Two NEMA 17 stepper motors on each desktop engraver hang beside a slotted frame rail, and one shared part, 6,000 a year, must hold either. Taking the motor shaft as datum, the motor has M3 holes on a 31 mm square, a 22 mm pilot and a 42 mm square body; the rail's flat face runs from 20 to 40 mm to one side, with a slot for M5 T-nuts at 30 mm. The drive pushes and pulls along the shaft with 50 N, and the motor's torque reaches 0.28 N m.

Motor and rail both offer a flat face square to the shaft, so a flat plate between them does the job. It is pierced and blanked from 5052-H32 strip, which suits the number, then tumbled to take off the burrs.

The outline is as wide as the motor, 42 mm, and 61 mm long, to the far edge of the rail. The corners have a 3 mm radius.

Thickness is a matter of stiffness. Through the two M5 holes the section is 31 mm wide, and 50 N at 30 mm gives 1,500 / (31 x 3² / 6) = 32 MPa, which is low. The shaft moves about 0.07 mm at 3 mm thickness; a 2 mm plate would move 3.4 times as far.

Two screws 22 mm apart stop the motor twisting the plate round: 0.28 N m is only 13 N at each. The pilot hole is 22.5 mm and only clears the pilot, by 0.25 mm all round. The four M3 screws place the motor, to within 0.2 mm, as their holes are 3.4 mm.

The model, in FreeCAD:

```python
"""Motor plate."""

import FreeCAD as App
import Part
from FreeCAD import Vector

PROFILE = 20
HALF = PROFILE / 2
M5_CLEAR = 5.5
M3_CLEAR = 3.4
SUPPORT_AXIS = 20
MOTOR = 42
MOTOR_HOLES = 31
MOTOR_PILOT = 22
PLATE = 3
PLATE_BOLTS = 22
PLATE_R = 3
AXIS_TO_SLOT = SUPPORT_AXIS + HALF
LENGTH = MOTOR / 2 + AXIS_TO_SLOT + HALF

plate = Part.makeBox(LENGTH, MOTOR, PLATE, Vector(MOTOR / 2 - LENGTH, -MOTOR / 2, 0))
corners = [e for e in plate.Edges if e.BoundBox.ZLength > PLATE / 2]
plate = plate.makeFillet(PLATE_R, corners)

holes = [Part.makeCylinder(MOTOR_PILOT / 2 + 0.25, PLATE)]
for x in (-MOTOR_HOLES / 2, MOTOR_HOLES / 2):  # NEMA 17
    for y in (-MOTOR_HOLES / 2, MOTOR_HOLES / 2):
        holes.append(Part.makeCylinder(M3_CLEAR / 2, PLATE, Vector(x, y, 0)))
for y in (-PLATE_BOLTS / 2, PLATE_BOLTS / 2):
    holes.append(Part.makeCylinder(M5_CLEAR / 2, PLATE, Vector(-AXIS_TO_SLOT, y, 0)))

result = plate.cut(holes)
Part.show(result)
```
